This piece joins a quick-release propeller to a clockwise drone motor. Heights are from the motor's top face, which is 27 mm across.

Motor side: a 3 mm shaft stands 7.9 mm proud. Two M1.6 threads lie at radius 9.5, at 0° and 180°. Six 4 mm cooling holes lie at radius 8.6, from 30° in steps of 60°, and should stay open.

Propeller side: the hub's plate lies from 2.95 to 5.3 mm, with a 10.2 mm hole and three slots at 120°, 3.2 mm wide and reaching 7.2 mm from the axis. It drops on, turns 60° and is then pushed up by a 15 N spring, 7.2 mm across, which you house. It needs 0.5 mm to be pressed down. The spring bears on the hub's cap at 8.4 mm, whose 5.2 mm sleeve reaches down the shaft to 2.2 mm. On top of the plate, 60° from each slot, a block 1.6 mm high takes the drive: its face stands 1.4 mm clockwise of the radial line, from 5.1 to 7.3 mm out. A 0.5 mm high step, 1.65 mm to the other side of that line, holds the hub when the motor brakes. The opposite hand's hub has slots 4.2 mm wide reaching 6.5 mm; it must not go on.

Thrust is 5.5 N, torque 0.08 N m. 200,000 a year.

The hub has to hang level under something that its own slots can pass. A hollow post with three lugs does this, moulded in one with its base in PA6-GF30.

The lugs are 2.8 mm wide and reach 7 mm. They pass the right hub with 0.2 mm to spare, but are too long for the other hand's slots. Their undersides lie at 5.3 mm. Spring and thrust put (15 + 5.5)/3 = 6.8 N on each. At the tip, 2.1 mm out, that bends the 1.6 mm thick root with 6.8 × 2.1/1.19 = 12 MPa. The torque pushes each lug sideways against its block, at the tip with 80/(3 × 7) = 3.8 N, and adds 3.8 × 2.1/2.09 = 4 MPa. That makes 16 MPa, where moist PA6-GF30 bears some 100 MPa.

The post is 9.8 mm outside and 7.6 mm inside, for the spring. A 3.04 mm hole centres the mount on the shaft. Windows under the lugs let the mould's steel reach them without slides and uncover three cooling holes; three round holes in the 1 mm floor free the rest. The rim ends at 2.3 mm, so the hub can be pressed down.

The model, in build123d:

```python
"""Propeller mount clockwise. The motor's top face, from which the brief gives heights, is at z = 15."""

import math
from build123d import *

SIDES = (1, -1)  # the screws at 0° and 180°
CUT = Mode.SUBTRACT
SHUT_OFF = 3.5  # lean of the edges along which a mould's halves shut on each other
BEARING = (3, 7, 3)
BELL_Z = (1.5, 15)
MOUNT_SCREW_R, BELL_VENT_R, BELL_VENT_D, BELL_VENTS = 9.5, 8.6, 4, range(30, 360, 60)
MOUNT_TOP = 17.3
MOUNT_T = 1
POST_D = 9.8
POST_BORE = 7.6
LUG_T = 1.6
LUG_ANGLES = (90, 210, 330)
LUGS = {True: (2.8, 7), False: (3.8, 6.3)}  # width and reach, clockwise and anticlockwise: neither passes the other's keyhole
HUB_Z = (17.95, 20.3)


def sin(a):
    return math.sin(math.radians(a))


def cos(a):
    return math.cos(math.radians(a))


def tan(a):
    return math.tan(math.radians(a))


def corners(points):
    """Each corner of a closed outline with the directions in and out and its radius."""
    spots = [Vector(p[0], p[1]) for p in points]
    for k, p in enumerate(points):
        here = spots[k]
        yield here, (here - spots[k - 1]).normalized(), (spots[(k + 1) % len(spots)] - here).normalized(), p[2] if len(p) > 2 else 0


def inset(points, by):
    """The outline moved inward, its corner radii with it."""
    turn = math.copysign(1, sum(a[0] * b[1] - a[1] * b[0] for a, b in zip(points, [*points[1:], points[0]])))
    moved = []
    for here, a, b, r in corners(points):
        spot = here + Vector(-a.Y - b.Y, a.X + b.X) * (turn * by / (1 + a.dot(b)))
        moved.append((spot.X, spot.Y, max(r - by * turn * math.copysign(1, a.cross(b).Z), 0.2) if r else 0))
    return moved


def outline(points, z=0.0):
    """A closed wire through (x, y) or (x, y, corner radius)."""
    bends, up = [], Vector(0, 0, z)
    for here, a, b, r in corners(points):
        half = a.get_angle(b) / 2
        back = r * tan(half)
        middle = here + (b - a).normalized() * (r / cos(half) - r) + up if back > 1e-6 else None
        bends.append((here - a * back + up, middle, here + b * back + up))
    edges = []
    for (start, middle, end), following in zip(bends, [*bends[1:], bends[0]]):
        if middle is not None:
            edges.append(Edge.make_three_point_arc(start, middle, end))
        if (following[0] - end).length > 1e-6:
            edges.append(Edge.make_line(end, following[0]))
    return Wire(edges)


def oblong(x0, x1, y0, y1, r=0):
    return [(x0, y0, r), (x1, y0, r), (x1, y1, r), (x0, y1, r)]


def prism(points, z0, z1, draft=0.0, at=Plane.XY):
    """The outline at z0, drawn to z1 and narrowing on the way by the draft angle."""
    with BuildPart(mode=Mode.PRIVATE) as feature:
        if draft:
            loft([Face(outline(points, z0)), Face(outline(inset(points, abs(z1 - z0) * tan(draft)), z1))], ruled=True)
        else:
            extrude(Face(outline(points, z0)), z1 - z0, (0, 0, 1))
    return feature.solid().transform_shape(at.reverse_transform)


def peg(x, y, z0, z1, d, draft=0.0, at=Plane.XY):
    """A boss, pin or hole of diameter d at z0 that narrows toward z1 by the draft angle."""
    base = Plane(at.from_local_coords((x, y, z0)), x_dir=at.x_dir, z_dir=at.z_dir * math.copysign(1, z1 - z0))
    length = abs(z1 - z0)
    return Solid.make_cone(d / 2, d / 2 - length * tan(draft), length, base) if draft else Solid.make_cylinder(d / 2, length, base)


def turned(profile, at=Plane.XY):
    """A profile of (r, z) or (r, z, corner radius), revolved about the plane's normal."""
    with BuildPart(mode=Mode.PRIVATE) as feature:
        revolve(Face(outline(profile)).rotate(Axis.X, 90), Axis.Z)
    return feature.solid().transform_shape(at.reverse_transform)


def mount_windows():
    """Under the bayonet's lugs, so that the mould's steel reaches them; they also uncover three of the bell's vents."""
    return [prism(oblong(POST_BORE / 2 + 0.4, BELL_VENT_R + 2, -2.2, 2.2, 1.2), HUB_Z[1], BELL_Z[1] - 1, -SHUT_OFF, Plane(Rot(0, 0, a))) for a in LUG_ANGLES]


def lug_star(width, reach, z0, z1, turn=0, draft=0.0):
    """The bayonet's three lugs, or the slots that pass them."""
    return [prism(oblong(POST_BORE / 2 + 0.4, reach + 1, -width / 2, width / 2), z0, z1, draft, Plane(Rot(0, 0, a + turn))) & peg(0, 0, z0, z1, 2 * reach, draft) for a in LUG_ANGLES]


clockwise = True

low, top, floor = BELL_Z[1], HUB_Z[1] + LUG_T, BELL_Z[1] + MOUNT_T
pilot = BEARING[0] / 2 + 0.02
with BuildPart() as part:
    add(turned([(4, low), (13.2, low), (13.2, low + 0.8), (12.7, MOUNT_TOP), (11.5, MOUNT_TOP), (11.4, floor), (4, floor)]))
    add(mount_windows(), mode=CUT)
    add(turned([(pilot + 0.3, low), (POST_D / 2, low), (POST_D / 2, top - 0.3), (POST_D / 2 - 0.3, top), (POST_BORE / 2 + 0.06, top), (POST_BORE / 2, floor), (pilot, floor), (pilot, low + 0.3)]))
    add(lug_star(*LUGS[clockwise], HUB_Z[1], top, 0, 1))
    with Locations(*((BELL_VENT_R * cos(a), BELL_VENT_R * sin(a), floor) for a in BELL_VENTS if a not in LUG_ANGLES)):
        Hole(BELL_VENT_D / 2, MOUNT_T)
    with Locations(*((k * MOUNT_SCREW_R, 0, floor) for k in SIDES)):
        Hole(0.9, MOUNT_T)

result = part.part
```
